The moving contacts of a three-pole 690 V switch ride in carriers 316 mm long and 40 mm high, and this strip closes one face of a carrier and backs its six contact springs, which are live and belong to different poles. Along the strip from its centre, the springs, 13 mm in diameter, stand at ±26, ±94 and ±146 mm, and 4.2 mm screws enter the carrier at ±42, ±62 and ±130; each spring must be 10.5 mm long to give its 77 N, and starts 9.5 mm below the carrier's face. A drive bar, 22 mm along the strip and 12 mm high, passes through the centre, the housing leaves 4.5 mm above the carrier's face, or 8.5 mm in a groove 10 mm wide along the line of the screws, whose heads are 8 mm across and 3.5 mm high, and four strips per switch make 8,000 a year.

The springs touch live parts of three poles, so the strip that joins them must insulate. Glass polyester laminate, GPO-3, does that and is stiff enough at 4 mm, which leaves 0.5 mm to the housing. It is routed, because a laser would char the edges.

Six round seats, 13.6 mm wide and 1 mm deep, keep the springs in place and give them the missing millimetre: 9.5 + 1 = 10.5 mm.

The drive bar's hole is 22.4 mm long, for a close fit in the direction of motion, but 19 mm high. The cutter's 3 mm corner radii then lie clear of the 12 mm bar. This hole leaves the weakest section, 21 x 4 mm. With the nearest springs 16 mm inside their screws, the stress there is at most 77 x 16 / 56 = 22 MPa.

The pattern is symmetrical, so the strip fits either way round and on either face of a carrier.

CAD program (build123d, mm):

```python
"""Carrier strip."""

from build123d import *

PITCH = 120
POLES = (-PITCH, 0, PITCH)
PLAY = 0.4
STROKE = 26
CARRIER_L = 316
CARRIER_H = 40
STRIP_T = 4
RECESS = 1
RECESS_D = 13.6
BRIDGE_XS = [pole + side * STROKE for pole in POLES for side in (-1, 1)]
STRIP_SCREWS, STRIP_HOLE = (-130, -62, -42, 42, 62, 130), 5
COUPLING_W = 22
COUPLING_T = 12
CUT = Mode.SUBTRACT
UP = (Align.CENTER, Align.CENTER, Align.MIN)


def coupling_hole():
    """The router's round corners lie clear of the bar."""
    return RectangleRounded(COUPLING_W + PLAY, COUPLING_T + 7, 3, mode=Mode.PRIVATE)


with BuildPart() as strip:
    with BuildSketch():
        RectangleRounded(CARRIER_L - 1, CARRIER_H, 2)
        add(coupling_hole(), mode=CUT)
        with Locations(*[(x, 0) for x in STRIP_SCREWS]):
            Circle(STRIP_HOLE / 2, mode=CUT)
    extrude(amount=STRIP_T)
    with Locations(*[(x, 0) for x in BRIDGE_XS]):
        Cylinder(RECESS_D / 2, RECESS, align=UP, mode=CUT)  # seats a spring

result = strip.part
```
